This piece holds the sliding strut that sets the leg length of an exoskeleton. Lengths run down the leg from the upper chassis bolts; heights run outward from the strut's axis.

- Strut: 30 mm tube, wall 4 mm, with 6 mm index holes on its sides and a 6 mm keyway outward. With the leg at its longest, its upper end stands at 2 mm.
- Chassis: face at -19 mm, with a 28.06 mm groove; M5 bolts at 0 and 45 mm, 20 mm either side.
- Index plunger: M10, at 22 mm, from the rear; its pin reaches 15 mm past its seat. Left and right legs use opposite sides.
- Key screw: M6, at 10 mm.
- Cover: two M3 screws at 27 mm, 10 mm either side, landing at +21 mm.
- Clamp lever: M5 rod across at 75 mm, height 22.5 mm.
- A circuit board ends 12 mm above the upper bolts.

Loads: 98 N·m in the leg's swing, 260 N·m sideways. 240 a year.

Sideways bending governs. The bore is 90 mm long, but with the leg at its longest the strut fills only the lower 79 mm. That turns 260 N·m into a couple of about 3.3 kN at the ends of this length. The chassis bolts furthest from the tipping edge pull with 260 / 0.055 / 2 = 2.4 kN each, so their M5 threads are 10.5 mm deep.

I mill it from 6061 plate and hard anodise it, because the strut slides in it. The bore is 30.1 mm. A 28 mm key drops into the chassis groove and takes the side force of the swing off the bolts.

The plunger's bosses are 52 mm across. From 26 mm out, a 15 mm pin reaches 11 mm from the axis, exactly through the tube's wall. The M10 thread is cut on both sides, so one part serves either leg.

The index pin has play, so the lower end is a clamp: a round neck with a 3 mm slit, 44 mm long, and two ears for the lever. The outer face stands at +21 mm and takes the key screw and the cover's two screws.

The part in CadQuery (millimetres):

```python
"""Strut guide. Y runs up the leg and Z outward; the upper chassis bolts lie at y = -186, the strut's axis at x = 0, z = 43."""

import cadquery as cq

STRUT_PLUNGER = dict(thread=10, neck=9, d=15, length=16, tip=15, knob=21, pull=5)
WELLS = [(x, -213) for x in (-10, 10)]
SPINE_L = 241
SPINE_W = 52
SPINE_TOP = 24
STRUT_D = 30
STRUT_Z = 43
STRUT_PLAY = 0.1
INDEX_Y = -208
INDEX_BOSS = 18
GUIDE_TOP, GUIDE_BASE, GUIDE_BODY, GUIDE_CROWN, GUIDE_KEY, CLAMP_END = -177, 12, 38, 64, (28, 3), -267
GUIDE_BOLTS = [(x, y) for x in (-20, 20) for y in (-186, -231)]
KEY_Y, SLIT_W, SLIT_L, EAR_W, EAR_TOP, LEVER_AT = -196, 3, 44, 19, 72, (-261, 65.5)
PITCH = {3: 0.5, 4: 0.7, 5: 0.8, 6: 1, 8: 1.25, 10: 1.5, 12: 1.75}
CLEAR = {3: 3.4, 4: 4.5, 5: 5.5, 6: 6.6, 8: 9, 10: 11}
CORE = {3: 2.5, 4: 3.3, 5: 4.2, 6: 5, 8: 6.8, 10: 8.5, 12: 10.2}
LEAD_IN = 0.5


def mirrored(half):
    """The corners of an outline that is symmetric about u = 0."""
    return half + [(-u, v) for u, v in reversed(half)]


def block(width, ys, zs):
    return cq.Workplane("XY", origin=(0, min(ys), zs[0])).box(
        width, abs(ys[1] - ys[0]), zs[1] - zs[0], centered=(True, False, False)
    )


def hole(body, d, depth, plane, origin, points=((0, 0),)):
    """Holes from the plane at the origin; a negative depth runs against its normal."""
    return (
        body.copyWorkplane(cq.Workplane(plane, origin=origin))
        .pushPoints(points)
        .circle(d / 2)
        .cutBlind(depth)
    )


def tapped(body, d, depth, way, z, points):
    """Blind threads along Z, up (way = 1) or down (way = -1), with their core holes."""
    body = hole(body, d, way * depth, "XY", (0, 0, z), points)
    return hole(body, CORE[d], way * (depth + 2 * PITCH[d]), "XY", (0, 0, z), points)


def clamp_neck():
    """The strut clamp's round neck and its two ears."""
    length = -SPINE_L - CLAMP_END
    ear_h = EAR_TOP - STRUT_Z
    return (
        cq.Workplane("XZ", origin=(0, CLAMP_END, STRUT_Z))
        .circle(GUIDE_BODY / 2)
        .extrude(-length)
        .moveTo(0, ear_h / 2)
        .rect(EAR_W, ear_h)
        .extrude(-length)
        .edges("|Y")
        .filter(lambda e: STRUT_Z + 1 < e.Center().z < EAR_TOP - 1)
        .fillet(3.5)
    )


ys = (GUIDE_TOP, -SPINE_L)

half = [
    (GUIDE_BODY / 2, ys[0]),
    (GUIDE_BODY / 2, INDEX_Y + INDEX_BOSS),
    (SPINE_W / 2, INDEX_Y + INDEX_BOSS / 2),
    (SPINE_W / 2, INDEX_Y - INDEX_BOSS / 2),
    (GUIDE_BODY / 2, INDEX_Y - INDEX_BOSS),
    (GUIDE_BODY / 2, ys[1]),
]
boss = (
    cq.Workplane("XY", origin=(0, 0, SPINE_TOP))
    .polyline(mirrored(half))
    .close()
    .extrude(STRUT_Z + INDEX_BOSS / 2 - SPINE_TOP)
    .edges("|Z")
    .filter(lambda e: abs(abs(e.Center().y - INDEX_Y) - INDEX_BOSS) < 0.1)
    .fillet(8.5)
)

part = (
    block(SPINE_W, ys, (SPINE_TOP, SPINE_TOP + GUIDE_BASE))
    .union(block(GUIDE_BODY, ys, (SPINE_TOP, GUIDE_CROWN)))
    .union(boss)
    .union(block(GUIDE_KEY[0], ys, (SPINE_TOP - GUIDE_KEY[1], SPINE_TOP)))
    .union(clamp_neck())
)

part = hole(part, STRUT_D + STRUT_PLAY, CLAMP_END - GUIDE_TOP, "XZ", (0, CLAMP_END, STRUT_Z))
part = (
    part.faces("<Y")
    .edges("%CIRCLE")
    .filter(lambda e: abs(e.radius() - (STRUT_D + STRUT_PLAY) / 2) < 0.01)
    .chamfer(LEAD_IN)
)

slit = (
    cq.Workplane("XY", origin=(0, CLAMP_END, STRUT_Z + STRUT_D / 2 - 1))
    .slot2D(2 * SLIT_L, SLIT_W, 90)
    .extrude(EAR_TOP)
)
part = part.cut(slit)

part = hole(part, CLEAR[5], EAR_W, "YZ", (-EAR_W / 2, *LEVER_AT))
part = tapped(part, 5, 10.5, 1, SPINE_TOP, GUIDE_BOLTS)
part = tapped(part, 3, 7, -1, GUIDE_CROWN, WELLS)
part = hole(part, 6, STRUT_Z - GUIDE_CROWN, "XY", (0, KEY_Y, GUIDE_CROWN))
part = hole(part, STRUT_PLUNGER["thread"], SPINE_W, "YZ", (-SPINE_W / 2, INDEX_Y, STRUT_Z))

result = part
```
